An indoor, wall-mounted panelboard needs a shell that forms its back, side walls and the borders beside its door. Measure x from the middle, z from the lower end.

- Two end plates, 447 mm wide, run from the front plane to 123.5 mm behind it and close the ends flush, 1000 mm apart outside. Their front rims, 401.6 mm wide, fit between the borders with 0.2 mm at each side.
- Four M8 wall screws: x ±182, z 60 and 940. The box must hang on the upper two first.
- Hinge tabs, 2 x 16 mm, in the left border: x -205, z 87, 500 and 913.
- Keeper tabs, 2 x 6 mm, in the right border: x 204.5, z 450 and 550.
- Grommet for an upright 20 x 10 mm oval: x -208, z 180.
- Complete board: 45 kg; this shell: 10 kg at most.
- 400 a year.

The brief asks for three walls and two borders that hang a 45 kg board on four screws. I fold them from one DC01 sheet, laser cut, with four bends. No seam then runs up the box, and only the ends are closed by welding. Powder coating follows the welding.

- **Size.** The end plates plus 1.5 mm sheet give 450 x 125 mm outside. Borders 24 mm wide leave a 402 mm opening.
- **Thickness.** The blank covers 0.74 m²: 0.74 x 0.0015 x 7850 = 8.7 kg. In 2 mm it would weigh 11.6 kg and break the limit.
- **Hanging.** The upper holes are keyholes: 18 mm passes the screw's head, and a 9 mm slot drops over its shank. If these two carry everything, each bears 221 N on 8 x 1.5 mm, or 18 MPa.
- **Tab slots.** They are 0.2 mm larger than the tabs, so hinges and keeper locate themselves for welding.

The model, in CadQuery:

```python
"""Box wrap. Back, sides and side rims in one sheet.

Built lying on its back: the origin is the middle of the back's outer face, y runs up the board and z toward the user.
The brief's z, from the lower end, is y + 500 here.
"""

import cadquery as cq

SHEET = 1.5
PLATE = 2
CLEAR = {4: 4.5, 5: 5.5, 6: 6.6, 8: 9, 10: 11}  # clearance holes by thread
WIDTH, HEIGHT, DEPTH = 450, 1000, 125
MID = HEIGHT / 2
RIM = 24
RIM_X = WIDTH / 2 - RIM
ANCHOR_X, ANCHOR_Z = 182, 440  # M8 wall anchors, from the middle of the back
KEYHOLE_D, KEYHOLE_DROP = 18, 13
KEEPER_X = 204.5
KEEPER_LENGTH = 110
KEEPER_LEG = 10
KEEPER_TAB, LEAF_TAB, TAB_PLAY = 6, 16, 0.2  # tabs that locate them in the rim for welding
HINGE_PITCH = 413
PIN_INSET = 5
PIN_X = -WIDTH / 2 + SHEET + PIN_INSET
LEAF_REACH = 14.5
BRAID_X = -208
BRAID_Z = 180
GROMMET_HOLE = (20, 10)
SIDES = (-1, 1)
HINGE_ZS = [MID + k * HINGE_PITCH for k in (-1, 0, 1)]

BEND = 1.5 * SHEET  # radius of the sheet's middle line
UPRIGHT = (True, True, False)

# The folded sheet: a rounded tube, open between the rims
inside = (
    cq.Workplane("XY", origin=(0, 0, SHEET))
    .box(WIDTH - 2 * SHEET, HEIGHT, DEPTH - 2 * SHEET, centered=UPRIGHT)
    .edges("|Y")
    .fillet(BEND - SHEET / 2)
)
opening = cq.Workplane("XY", origin=(0, 0, DEPTH - SHEET)).box(2 * RIM_X, HEIGHT, SHEET, centered=UPRIGHT)
wrap = (
    cq.Workplane("XY")
    .box(WIDTH, HEIGHT, DEPTH, centered=UPRIGHT)
    .edges("|Y")
    .fillet(BEND + SHEET / 2)
    .cut(inside)
    .cut(opening)
)

# Wall anchor holes and keyholes in the back
back = cq.Workplane("XY")
anchors = back.pushPoints([(i * ANCHOR_X, -ANCHOR_Z) for i in SIDES]).circle(CLEAR[8] / 2).extrude(SHEET)
keyholes = (
    back.pushPoints([(i * ANCHOR_X, ANCHOR_Z - KEYHOLE_DROP) for i in SIDES])
    .circle(KEYHOLE_D / 2)
    .extrude(SHEET)
)
necks = (
    back.pushPoints([(i * ANCHOR_X, ANCHOR_Z - KEYHOLE_DROP / 2) for i in SIDES])
    .slot2D(KEYHOLE_DROP + CLEAR[8], CLEAR[8], 90)
    .extrude(SHEET)
)
wrap = wrap.cut(anchors).cut(keyholes).cut(necks)

# Tab slots in the rims, and the grommet's hole for the door's earth lead
front = cq.Workplane("XY", origin=(0, 0, DEPTH))
leaf_slots = (
    front.pushPoints([(PIN_X + LEAF_REACH - PLATE / 2, z - MID) for z in HINGE_ZS])
    .rect(PLATE + TAB_PLAY, LEAF_TAB + TAB_PLAY)
    .extrude(-SHEET)
)
keeper_slots = (
    front.pushPoints([(KEEPER_X, i * (KEEPER_LENGTH - KEEPER_LEG) / 2) for i in SIDES])
    .rect(PLATE + TAB_PLAY, KEEPER_TAB + TAB_PLAY)
    .extrude(-SHEET)
)
grommet = front.center(BRAID_X, BRAID_Z - MID).slot2D(*GROMMET_HOLE, 90).extrude(-SHEET)
wrap = wrap.cut(leaf_slots).cut(keeper_slots).cut(grommet)

result = wrap
```
